Cooling water at up to 2 bar runs round the neck of a furnace retort in a channel, and this part is the channel's outer wall; 40 are needed a year. It stands on a flat seat ring and ends 69 mm higher under the retort's flange, whose rim is 690 mm in radius; 42 mm above the seat ring it admits two 26.9 mm water pipes, at 202.5° and 225°, and a 27 mm thermostat socket at 112.5°. Sixteen pairs of clamp plates sit on its outside and reach 26 mm up the flange's rim, the first at 11.25° and the rest every 22.5°, each drawn upward with 2 kN at 712 mm radius, and four of the pairs also lift the complete retort of about 700 kg, of which two may carry all, 3.4 kN each.

The wall is a hoop of 690 mm outside radius, flush with the flange's rim, so the clamp plates lie flat on both. One weld joins wall and rim from outside, and is dressed flush under the plates. A square top edge leaves that weld almost no depth, so the wall's outer top corner is bevelled 5 mm at 45°, and the weld fills the bevel. It is 69 mm high and fills the space between seat ring and flange, which hold it along both edges.

I make it 6 mm thick. Water at 2 bar gives 0.2 × 684 / 6 = 23 MPa round the hoop. Where a 27.5 mm hole leaves 41.5 of the 69 mm, that becomes 23 × 69 / 41.5 = 38 MPa, even without help from the welded edges. The thickness also gives the clamp plates a sound base: a lifting pair pulls 22 mm outside the wall, so it adds 3.4 × 22 = 75 N m.

The three holes are cut at 27.5 mm. Only 0.1 mm more than the pipes and socket is too tight: rolling narrows a 27 mm hole to 27 × 684 / 687 = 26.9 mm at the inside, and a 26.9 mm pipe may itself be 0.3 mm over size. A 27.5 mm hole keeps 27.5 × 684 / 687 = 27.4 mm there, and admits that 27.2 mm pipe. The holes fall midway between clamp pairs, clear of those welds.

304 resists the water and matches the flange. A flat strip is cut with its holes, bevelled, rolled, and closed with one seam.

CAD program (FreeCAD, mm):

```python
"""Jacket wall."""

import FreeCAD as App
import Part
from FreeCAD import Vector

G12 = dict(d=21.3, wall=2.6, thread=20.96, core=19, pitch=1.814, deep=13, reach=28, body=27, flats=24)  # ISO 7-1: taper R1/2 in Rp1/2 of EN 10241 fittings, sealed with PTFE paste; drawn at the gauge diameter
G34 = dict(d=26.9, wall=2.6, thread=26.44, pitch=1.814, deep=15, reach=33, body=33, flats=30)  # ISO 7-1: R3/4 in Rp3/4
DECK_Z = 2200
FLANGE_R, FLANGE_T, FLANGE_Z = 690, 28, 2305
SEAT_RING_T = 8
JACKET_T = 6
WELD_BEVEL = 5  # for the weld to the flange's rim, which is dressed flush
JACKET_Z = DECK_Z + SEAT_RING_T
JACKET_H = FLANGE_Z - FLANGE_T - JACKET_Z
THERMOSTAT_ANGLE = 112.5
WATER_Z = 2250
WATER_OUT_ANGLE = 225
WATER_IN_ANGLE = 202.5
OUTWARD = App.Placement(Vector(), App.Rotation(Vector(0, 1, 0), 90))


def polar(angle, r=0, z=0, v=0):
    """At radius r and height z, v to the side, with x pointing outward."""
    turn = App.Placement(Vector(), App.Rotation(Vector(0, 0, 1), angle))
    return turn * App.Placement(Vector(r, v, z), App.Rotation())


def boss(d, z0, z1, place):
    cylinder = Part.makeCylinder(d / 2, z1 - z0, Vector(0, 0, z0))
    return cylinder.transformed(place.toMatrix())


def about(width, middle=0):
    return middle - width / 2, middle + width / 2


def hoop(r, wall, height):
    return Part.makeCylinder(r, height).cut(Part.makeCylinder(r - wall, height))


JACKET_PORTS = [(G34["d"] + 0.6, WATER_IN_ANGLE), (G34["d"] + 0.6, WATER_OUT_ANGLE), (G12["body"] + 0.5, THERMOSTAT_ANGLE)]  # all 27.5, as rolling narrows them inside

part = hoop(FLANGE_R, JACKET_T, JACKET_H)
top_corner = [edge for edge in part.Edges if edge.BoundBox.ZMin > JACKET_H - 0.1 and edge.BoundBox.XMax > FLANGE_R - 0.1]
part = part.makeChamfer(WELD_BEVEL, top_corner)
for d, angle in JACKET_PORTS:
    part = part.cut(boss(d, *about(4 * JACKET_T), polar(angle, FLANGE_R, WATER_Z - JACKET_Z) * OUTWARD))

result = part
Part.show(result)
```
